Along each side of a clear acrylic reptile box, a ledge carries the edge of a sliding lid. It fits a groove in the side wall, 1 mm deep, 4.3 mm high and 314.8 mm long with 2 mm corner radii, between front and rear walls 312 mm apart. Measured from the side wall's face, the lid's edge lies up to 1 mm away, its outermost air holes start at 13 mm when it is centred, and the ends of two cross ledges lie at 13.6 mm. A hand leaning on the lid can put 100 N on 100 mm of the free edge. Walls may vary slightly in cutting, and the ledge must always go in. The air is damp and up to 50 °C; the yearly need is 4,000.

I want the widest bearing that leaves the centred lid's air holes open, so the strip stands 13 mm out. With 1 mm in the groove it is 14 mm wide, and the lid always rests on at least 12 mm of it.

The length is 310.8 mm, which leaves 0.6 mm at each end for cutting errors in the walls. Square ends are enough, since the groove's radii lie beyond them.

It is 4 mm extruded acrylic, which cements to the wall and doesn't mind damp. At the wall face the hand's load gives 1 N/mm × 13 mm / 2.67 mm² = 4.9 MPa, low for a sheet of 72 MPa; the cemented joint still needs a test.

A laser cuts it as a plain rectangle. Long narrow strips tend to bow, and the groove alone leaves this one 0.3 mm of play, so it is clamped straight against the groove's floor and upper side until the cement has set.

The part in CadQuery (millimetres):

```python
"""Runner."""

import cadquery as cq

DEPTH = 320
SHEET = 4  # every made piece is cut from this extruded acrylic sheet, 3.8 to 4.2 thick (ISO 7823-2)
INNER_DEPTH = DEPTH - 2 * SHEET
END_GAP = 0.6  # at each end of runners and ledges, so that runners always go between the walls and ledges between the runners
RUNNER_WIDTH = 14
RUNNER_LENGTH = INNER_DEPTH - 2 * END_GAP

result = cq.Workplane("XY").rect(RUNNER_LENGTH, RUNNER_WIDTH).extrude(SHEET)
```
